- A driven wheel sits on a 20 mm axle end. This part lets one central M6 screw in the axle draw the wheel home against its bearing.
- Datum: the floor of the round recess in the wheel's outer face, 47 mm across.
- The wheel's bore of 20 mm opens in that floor, with a keyway. Six M4 threads lie round it on a 34 mm circle.
- The axle ends 0.5 mm below the floor.
- Screw pull: allow 4 kN, under a 12 mm washer.
- Track supports pass 19 mm outside the floor; screw heads must clear them.
- Cleanroom air, wiped with alcohol and water.
- 1,200 a year.

The screw pulls at the centre while the wheel pushes back round its 20 mm bore, so the cap works as a plate in bending. I turn it from C45 bar and nickel-plate it against the wiping.

At 4 mm thick, the weakest line runs through the centre hole and two of the outer holes, with 30.4 mm of metal left. The washer presses at a mean radius of about 4.6 mm, so the stress there is 4,000 × (10 − 4.6)/π/(30.4 × 4²/6) = 85 MPa, which is low for this steel.

The diameter of 46 mm drops into the recess with 0.5 mm all round. The axle stops 0.5 mm short, so the cap bears on the wheel and never on the axle. Six 4.5 mm holes take the M4 screws, and a 6.6 mm hole the M6. Both faces are flat and chamfered alike, so it cannot be fitted the wrong way round.

The part in build123d (millimetres):

```python
"""Wheel cap."""

from math import cos, hypot, radians, sin
from build123d import *

def polar(radius, angle, about=(0, 0)):
    return (about[0] + radius * cos(radians(angle)), about[1] + radius * sin(radians(angle)))


def circle_of(count, diameter, start=0, about=(0, 0)):
    return [polar(diameter / 2, start + k * 360 / count, about) for k in range(count)]


CLEAR = {3: 3.4, 4: 4.5, 5: 5.5, 6: 6.6}
CAP_D = 46
CAP_T = 4
CAP_HOLES = circle_of(6, 34, 30)
UP = (0, 0, 1)
FAR = (0, 1, 0)
AHEAD = (1, 0, 0)
ADD, CUT, CENTRE = Mode.ADD, Mode.SUBTRACT, [(0, 0)]


def outline(points):
    """A polygon; a third number rounds that corner."""
    with BuildSketch() as sketch:
        Polygon(*[p[:2] for p in points], align=None)
        for u, v, radius in (p for p in points if len(p) > 2 and p[2]):
            fillet(min(sketch.vertices(), key=lambda c: hypot(c.X - u, c.Y - v)), radius)
    return sketch.sketch


def discs(diameter, points):
    with BuildSketch() as sketch:
        with Locations(*points):
            Circle(diameter / 2)
    return sketch.sketch


def across(axis, at):
    return {"X": Plane.YZ.offset(at), "Y": Plane.XZ.offset(-at), "Z": Plane.XY.offset(at)}[axis]


def pad(sketch, start, end, axis="Z", mode=ADD):
    """Extrudes a sketch between two places on an axis."""
    extrude(across(axis, min(start, end)) * sketch, abs(end - start), dir={"X": AHEAD, "Y": FAR, "Z": UP}[axis], mode=mode)


def pocket(sketch, start, end, axis="Z"):
    pad(sketch, start, end, axis, CUT)


def drill(diameter, start, end, points=CENTRE, axis="Z"):
    pocket(discs(diameter, points), start, end, axis)


def turned(profile, mode=ADD):
    """Revolves a profile of (radius, z) about Z."""
    revolve(Plane.XZ * outline(profile), Axis.Z, mode=mode)


def shaft(steps, start, lead_in=0.5):
    """A stepped shaft along Z from (diameter, where it ends), with chamfered ends."""
    profile, z = [], start
    for diameter, end in steps:
        profile += [(diameter / 2, z), (diameter / 2, end)]
        z = end
    first, last = profile[0][0], profile[-1][0]
    turned([(0, start), (first - lead_in, start), (first, start + lead_in), *profile[1:-1], (last, z - lead_in), (last - lead_in, z), (0, z)])


with BuildPart() as cap:
    shaft([(CAP_D, CAP_T)], 0)
    drill(CLEAR[6], 0, CAP_T)
    drill(CLEAR[4], 0, CAP_T, CAP_HOLES)

result = cap.part
```
